- Joins the drive head of a belt axis to the block at the end of its base, so that the head goes on as one unit.
- Datum: the belt's centre; (across, up).
- Block side: M6 threads at (±52, ±10); a 5 mm dowel hole at (-23, 0) and a slot at (23, 0), 8 deep.
- Head side: a housing 57 wide and 78 high, M5 threads at (±23, ±15), dowel hole and slot as on the block.
- A belt reduction is fitted to the housing's left side once the head is on. Its cover stands 2 off the plate, from 29 to 91 left of centre.
- The base behind is 136 wide.
- A belt 25 wide passes through; its backs lie 17.2 above and below centre.
- The belt pulls the head toward the block with 1,000 N.
- A cable bracket needs two M4 threads on top, 61 either side.
- Room: 50 below centre, 40 above. 600 a year.

The belt presses the head onto the block, so the plate works in compression and its screws mainly carry the head's weight. Flat 6061 bar, milled to 10 mm, does this.

The two screw patterns face opposite ways. The housing's M5 screws go in from the block side, in counterbores 5.5 deep, before the head is offered up. The M6 screws then go in from outside, at ±52, clear of the 57 mm housing. The two at -52 must be tightened before the reduction goes on, since it hides them, and their heads are sunk to clear its cover. Their 6.5 deep counterbores leave 3.5 under the heads.

Two 5 mm dowels are pressed through the plate and stand out on both faces, so one pair of reamed holes lines up housing and block.

The window is 30 x 50 and leaves 2.5 beside the belt. Its 8.5 corner radii let a stout cutter go through. The outline, 136 x 78, matches the base's width and the housing's height.

The part in OpenSCAD (millimetres):

```openscad
// End plate.

$fn = 96;

BASE_W = 136;
TUNNEL_W = 30;
HEAD = 78;
END_PLATE_T = 10;
END_PLATE_SCREW = [52, 10];
END_PLATE_TAP_X = 61;
WINDOW_H = 50;
WINDOW_R = 8.5;
HOUSING_SCREW = [23, 15];
THREADS = [[0.7, 4.5, 8], [0.8, 5.5, 10], [1, 6.6, 11]];  // M4, M5, M6: pitch, clearance, counterbore
DRILL_POINT = 140;
MOUTH = 0.3;
TIGHT = -0.01;
M6_SEAT = 6.5;
M5_SEAT = 5.5;
eps = 0.01;

function thread(m) = THREADS[m - 4];

// Holes go down from their mouth at z = 0.
module tapped(m, length) {
    pitch = thread(m)[0];
    r = m / 2;
    drill_r = (m - pitch) / 2;
    depth = length + 3 * pitch;
    point = drill_r / tan(DRILL_POINT / 2);
    rotate_extrude()
        polygon([
            [0, eps], [r + MOUTH, eps], [r + MOUTH, 0], [r, -MOUTH],
            [r, -length], [drill_r, -length],
            [drill_r, -depth], [0, -depth - point]
        ]);
}

module reamed(d, fit, length) {
    r = (d + fit) / 2;
    rotate_extrude()
        polygon([
            [0, eps], [r + MOUTH, eps], [r + MOUTH, 0], [r, -MOUTH],
            [r, -length - eps], [0, -length - eps]
        ]);
}

module clearance(m, depth, seat) {
    translate([0, 0, -depth - eps])
        cylinder(d = thread(m)[1], h = depth + 2 * eps);
    translate([0, 0, -seat])
        cylinder(d = thread(m)[2], h = seat + eps);
}

module both(x) {
    for (a = [-x, x])
        translate([a, 0, 0]) children();
}

module four(x, z) {
    for (a = [-x, x], b = [-z, z])
        translate([a, 0, b]) children();
}

module window() {
    offset(r = WINDOW_R)
        square([TUNNEL_W - 2 * WINDOW_R, WINDOW_H - 2 * WINDOW_R], center = true);
}

difference() {
    rotate([90, 0, 0])
        linear_extrude(END_PLATE_T)
            difference() {
                square([BASE_W, HEAD], center = true);
                window();
            }

    // end block screws
    translate([0, -END_PLATE_T, 0])
        four(END_PLATE_SCREW[0], END_PLATE_SCREW[1])
            rotate([90, 0, 0]) clearance(6, END_PLATE_T, M6_SEAT);

    // head dowels
    translate([0, -END_PLATE_T, 0])
        both(HOUSING_SCREW[0])
            rotate([90, 0, 0]) reamed(5, TIGHT, END_PLATE_T);

    // housing screws
    four(HOUSING_SCREW[0], HOUSING_SCREW[1])
        rotate([-90, 0, 0]) clearance(5, END_PLATE_T, M5_SEAT);

    // cable bracket holes
    translate([0, -END_PLATE_T / 2, HEAD / 2])
        both(END_PLATE_TAP_X)
            tapped(4, 8);
}
```
